A four-rotor racing aircraft needs a propeller that turns clockwise seen from above. Two go on each aircraft, so 4,000 a year.

It is pushed on a plain steel shaft, 1.5 mm in diameter, without screws. Taking the shaft's upper end as zero, 8.6 mm of shaft is free below it, down to the motor. The neighbouring rotor axes are 74.2 mm away and carry discs of the same size. The canopy's nearest point is about 35 mm from the axis.

It should pull 2 N standing still at 58,000 rpm, where the motor gives 9.8 mN m. It must hold on the shaft for a season, with the torque reversing when the motor brakes. Blades strike gates and floors, and should flex before they break. Dry halls, 5 to 35 °C. Our moulds fill nylon down to 0.7 mm.

Nylon PA6 flexes in a strike and fills thin blades, so both blades and the hub are moulded as one piece. The tips sweep 63.6 mm, which leaves 10.7 mm to the next disc.

The blade is widest at 12.5 mm radius, 7.8 mm seen from above and set at 18 degrees, and the angle falls to 11 degrees at the tip. Thickness goes from 1.6 mm near the hub to 0.7 mm outside, as thin as the mould fills. The blade rises slightly outward, so its own centrifugal pull works against the thrust's bending at the root. I estimate 32 MPa there, against 50 for moist nylon.

The hub is 5 mm across and 5.5 mm high, with a blind bore 4.2 mm deep. Four ribs, 0.5 mm wide, stand on a 1.42 mm circle and grip the shaft 0.08 mm tight. The grooves between them vent the bore. Nylon relaxes, so the grip over a season needs a test. A ring groove in the crown surrounds the gate's pip.

The model, in CadQuery:

```python
"""Propeller CW. Heights run upward from the hub's underside, which sits 4.2 mm below the shaft's upper end."""

import math
import cadquery as cq

SHAFT_D = 1.5
HUB_D = 5
HUB_H = 5.5
HUB_DOME = 2.5
HUB_TOP_D = 1.8
HUB_DEPTH = 4.2
GATE_D, GATE_WELL = 1, 0.12  # the gate's pip stands inside a ring groove in the hub's crown
HUB_BORE, RIB_W, RIB_CREST_D = 1.66, 0.5, SHAFT_D - 0.08
BLADE_EDGE, BLADE_CAMBER = 0.2, 0.04
AEROFOIL = [  # place along the chord from the trailing edge, share of the thickness
    (0, 0), (0.05, 0.35), (0.14, 0.72), (0.3, 0.93), (0.5, 1), (0.7, 1), (0.88, 0.88), (0.97, 0.5), (1, 0)]
BLADE = [  # radius, leading edge, trailing edge, height of mid chord, blade angle, thickness
    (1.2, 2.1, -2.1, 1.5, 10, 2.7),  # flares into the hub
    (3, 1.9, -2.2, 1.45, 19, 1.6),
    (5.5, 2.6, -3.3, 1.45, 21, 1.1),
    (8.5, 3.2, -4.1, 1.5, 20, 0.85),
    (12.5, 3.4, -4.4, 1.55, 18, 0.75),
    (18, 3.1, -4.2, 1.65, 15, 0.7),  # the blade rises outward, so that its own pull cancels the thrust's bending at the root
    (24, 2.5, -3.9, 1.75, 13, 0.7),
    (28, 1.9, -3.7, 1.8, 12, 0.7),
    (30.3, 1.3, -3.6, 1.85, 11, 0.7),
    (31.6, 0.1, -3.5, 1.85, 11, 0.7),  # as thin as the melt fills
]


def camber_point(row, s, hand):
    """The point of a blade section's mean line at s, from 0 at the trailing edge to 1 at the leading edge."""
    r, lead, trail, height, angle, _ = row
    chord = lead - trail
    rise = chord * ((s - 0.5) * math.tan(math.radians(angle)) + BLADE_CAMBER * 4 * s * (1 - s))
    return cq.Vector(r, hand * (trail + s * chord), height + rise)


def blade_section(row, hand):
    spots = [s for s, _ in AEROFOIL]
    half = [cq.Vector(0, 0, (BLADE_EDGE + (row[5] - BLADE_EDGE) * share) / 2) for _, share in AEROFOIL]
    back, face = ([camber_point(row, s, hand) + h * side for s, h in zip(spots, half)] for side in (1, -1))
    steps = list(range(len(spots)))
    return cq.Wire.assembleEdges([
        cq.Edge.makeSpline(back, parameters=steps), cq.Edge.makeLine(back[-1], face[-1]),
        cq.Edge.makeSpline(face[::-1], parameters=steps), cq.Edge.makeLine(face[0], back[0])])


hand = -1

blade = cq.Workplane(obj=cq.Solid.makeLoft([blade_section(row, hand) for row in BLADE]))

hub = (
    cq.Workplane("XZ")
    .moveTo(HUB_TOP_D / 2, HUB_H)
    .lineTo(0, HUB_H)
    .lineTo(0, 0)
    .lineTo(HUB_D / 2, 0)
    .lineTo(HUB_D / 2, HUB_H - HUB_DOME)
    .tangentArcPoint((HUB_TOP_D / 2, HUB_H), relative=False)
    .close()
    .revolve(360, (0, 0, 0), (0, 1, 0))
)

bore_profile = (
    cq.Sketch()
    .circle(HUB_BORE / 2)
    .rect(HUB_D, RIB_W, angle=45, mode="s")
    .rect(HUB_D, RIB_W, angle=-45, mode="s")
    .circle(RIB_CREST_D / 2)
    .clean()
)
bore = cq.Workplane("XY").placeSketch(bore_profile).extrude(HUB_DEPTH)
lead_in = cq.Workplane(obj=cq.Solid.makeCone(HUB_BORE / 2 + 0.1, HUB_BORE / 2 - 0.2, 0.3))
gate_groove = (
    cq.Workplane("XZ")
    .moveTo(GATE_D / 2 + 1.5 * GATE_WELL, HUB_H)
    .circle(GATE_WELL)
    .revolve(360, (0, 0, 0), (0, 1, 0))
)

result = (
    hub
    .union(blade)
    .union(blade.rotate((0, 0, 0), (0, 0, 1), 180))
    .cut(bore)
    .cut(lead_in)
    .cut(gate_groove)
)
```
